A microscope stage needs its uppermost moving member, which carries the specimen holder and up to 5 kg along x. Measured from the optical axis and its top face, the holder needs a recess 160 x 107 mm, 4.5 mm deep, R6, with M2.5 threads at x ±71.5 and y 0 and ±45; it rests on its short ends. A 50 mm condenser must reach it from below with the member 37.5 mm off centre in x and 25 mm in y. Rows of 3 mm balls run along x at y ±60, 6.5 mm down, on pairs of 1 mm square wires 181 mm long. They lie between rims that start at y ±60.5 and 3.3 mm down, over a floor 10 mm down. A flat drive tab pulls with up to 560 N on the top face, through M3 screws at x 5 and 21, y −66, and 3 mm dowels at x 4 and 22, y −71.5. Yearly need: 300.

I mill this from 6061-T6 plate, guide side first, and anodise it. A tongue 119 mm wide, reaching 9.5 mm down, drops between the rims with 1 mm at each side and 0.5 mm below. Lips 3 mm thick cover the rims. Grooves 1.25 mm deep in the tongue's sides hold the wires.

Below the recess the plate is open over 135 x 107 mm. That leaves a 12.5 mm ledge at each end for the holder, chamfered from below for the condenser. At the corner of travel the nearest edge is 53.5 − 25 = 28.5 mm from the axis, against the condenser's 25 mm.

The recess leaves side walls only 6 mm thick, 4.75 mm behind the grooves. They are the plate's soft spot. The ends are stiffer: 50 N in the middle of the 25 mm left end, over 120 mm between the rows, gives about 4 MPa.

Two notches in the front lip leave a 28 mm lug for the tab's threads and dowels.

The part in CadQuery (millimetres):

```python
"""Top plate."""

import cadquery as cq

LEFT, RIGHT, HALF_DEPTH = -105, 146, 75
LIP, TOP_BOTTOM = -3, -9.5
POCKET_LENGTH, POCKET_WIDTH, POCKET_RADIUS, SEAT = 160, 107, 6, -4.5
OPENING_LENGTH, OPENING_RADIUS = 135, 5.5
LEDGE_CHAMFER, LEDGE_CHAMFER_RADIUS = 3.5, 10
HOLDER_HOLE_SPAN, HOLDER_HOLE_PITCH = 143, 45
TAB_X, LUG_WIDTH = 13, 28
NOTCH_LENGTH, NOTCH_DEPTH, NOTCH_OUTER_RADIUS, NOTCH_INNER_RADIUS = 72, 12.3, 12, 3.5
TAB_SCREW_SPAN = 16
TAB_SCREW_Y = -66
TAB_DOWEL_Y = -71.5
X_ROW, X_ROW_Z = 60, -6.5
GUIDE_GAP, GROOVE, GROOVE_DEPTH = 1, 3.5, 1.25
X_RACE = 181
DOWEL = 3
RACE_PIN_LENGTH = 6
PRESS = -0.03
MOUTH = 0.6
DOWEL_PRESS = DOWEL + PRESS
DOWEL_MOUTH = DOWEL + MOUTH
DOWEL_DRILL = DOWEL - 0.2
X_RACE_END = (X_RACE + DOWEL) / 2
DRIVE_DOWEL_SPAN = 18
DRILL_POINT = 0.3  # of the diameter, at 118 degrees
SIDES = (-1, 1)

TONGUE = X_ROW - GUIDE_GAP / 2
RACE_PIN_IN = RACE_PIN_LENGTH - GROOVE_DEPTH
LENGTH, MIDDLE = RIGHT - LEFT, (LEFT + RIGHT) / 2


def top_outline():
    """The top plate from above: two notches leave a lug for the drive tab."""
    notch = (
        cq.Workplane("XY", origin=(TAB_X + LUG_WIDTH / 2, -HALF_DEPTH, LIP))
        .box(NOTCH_LENGTH, NOTCH_DEPTH, -LIP, centered=False)
        .edges("|Z and >Y and <X").fillet(NOTCH_INNER_RADIUS)
        .edges("|Z and >Y and >X").fillet(NOTCH_OUTER_RADIUS)
    )
    return (
        cq.Workplane("XY", origin=(MIDDLE, 0, 0))
        .rect(LENGTH, 2 * HALF_DEPTH)
        .extrude(LIP)
        .cut(notch)
        .cut(notch.mirror("YZ", (TAB_X, 0, 0)))
    )


plate = top_outline().union(
    cq.Workplane("XY", origin=(MIDDLE, 0, LIP)).rect(LENGTH, 2 * TONGUE).extrude(TOP_BOTTOM - LIP)
)

for s in SIDES:  # race grooves
    plate = plate.cut(
        cq.Workplane("XY", origin=(MIDDLE, s * (TONGUE - GROOVE_DEPTH / 2), X_ROW_Z))
        .box(LENGTH, GROOVE_DEPTH, GROOVE)
    )

# holder pocket
pocket = cq.Workplane("XY").rect(POCKET_LENGTH, POCKET_WIDTH).extrude(SEAT).edges("|Z").fillet(POCKET_RADIUS)
opening = cq.Workplane("XY").rect(OPENING_LENGTH, POCKET_WIDTH).extrude(TOP_BOTTOM).edges("|Z").fillet(OPENING_RADIUS)

# room for the condenser under the ledges
room = (
    cq.Workplane("XY", origin=(0, 0, TOP_BOTTOM))
    .placeSketch(
        cq.Sketch()
        .rect(OPENING_LENGTH + 2 * LEDGE_CHAMFER, POCKET_WIDTH)
        .vertices()
        .fillet(LEDGE_CHAMFER_RADIUS)
    )
    .extrude(LEDGE_CHAMFER + 1, taper=45)
)
plate = plate.cut(pocket).cut(opening).cut(room)

# holder holes
plate = (
    plate.copyWorkplane(cq.Workplane("XY", origin=(0, 0, SEAT)))
    .rarray(HOLDER_HOLE_SPAN, HOLDER_HOLE_PITCH, 2, 3)
    .hole(2.5, SEAT - TOP_BOTTOM)
)

# tab holes
plate = (
    plate.copyWorkplane(cq.Workplane("XY"))
    .pushPoints([(TAB_X + s * TAB_SCREW_SPAN / 2, TAB_SCREW_Y) for s in SIDES])
    .hole(3, -LIP)
)

# tab dowel holes
plate = (
    plate.copyWorkplane(cq.Workplane("XY"))
    .pushPoints([(TAB_X + s * DRIVE_DOWEL_SPAN / 2, TAB_DOWEL_Y) for s in SIDES])
    .cskHole(DOWEL_PRESS, DOWEL_MOUTH, 90, -LIP)
)

# race pin holes
wall = TONGUE - GROOVE_DEPTH
reamed = wall - RACE_PIN_IN
drilled = reamed - 0.6
pin_hole = (
    cq.Workplane("XY")
    .polyline([
        (0, wall),
        (DOWEL_PRESS / 2, wall),
        (DOWEL_PRESS / 2, reamed),
        (DOWEL_DRILL / 2, reamed),
        (DOWEL_DRILL / 2, drilled),
        (0, drilled - DRILL_POINT * DOWEL_DRILL),
    ])
    .close()
    .revolve(360, (0, 0, 0), (0, 1, 0))
)
for s in SIDES:
    hole = pin_hole.translate((s * X_RACE_END, 0, X_ROW_Z))
    plate = plate.cut(hole).cut(hole.mirror("XZ"))

result = plate
```
